A pen plotter's drawing bed, a 5 mm acrylic sheet, has to lie 2 mm above the two aluminium bearers that carry it. Design the piece that goes between, one for each bearer: 1,000 a year.

Take x from the bearer's centre line and y from the frame's front face. The bearer is 20 mm wide and runs from y = 20 to 410. An open slot, 9.4 mm wide at the mouth, runs along the middle of its top. M3 screws come down through the bed into that slot at y = 28 and y = 344. The bed covers y = 20 to 360.

A hand leans on the bed with up to 100 N at any point, and the bed shouldn't sag between its screws. Nothing should show beside the bearer.

With washers at the screws alone, the bed would hang free for 316 mm. A continuous strip carries it along nearly its whole length instead.

The strip is laser-cut from 2 mm black cast acrylic, so the sheet itself sets the height and no face needs machining. It is 18 mm wide, which keeps it 1 mm inside the bearer's edges and leaves 4.3 mm of bearing on each side of the slot's mouth.

It runs 6 mm past each screw centre, 328 mm in all. That leaves 4.2 mm of material beyond each 3.6 mm hole, enough that the ends don't crack in handling. The corners have a 2 mm radius. The bed's own screws pass through and hold it, so it needs no fixing of its own.

CAD program (FreeCAD, mm):

```python
"""Bed shim."""

import FreeCAD as App
import Part
from FreeCAD import Vector

M3_CLEAR = 3.6
BED_SHIM = 2
BED_SCREW_Y = (28, 344)
BED_SHIM_W, BED_SHIM_END = 18, 6


def holes(d, places):
    """Round holes through the shim."""
    return [Part.makeCylinder(d / 2, BED_SHIM + 2, Vector(x, y, -1)) for x, y in places]


first, last = BED_SCREW_Y
shim = Part.makeBox(
    BED_SHIM_W,
    last - first + 2 * BED_SHIM_END,
    BED_SHIM,
    Vector(-BED_SHIM_W / 2, first - BED_SHIM_END, 0),
)
corners = [e for e in shim.Edges if abs(e.CenterOfMass.z - BED_SHIM / 2) < 1e-6]
shim = shim.makeFillet(2, corners)
shim = shim.cut(holes(M3_CLEAR, [(0, y) for y in BED_SCREW_Y]))

result = shim
Part.show(result)
```
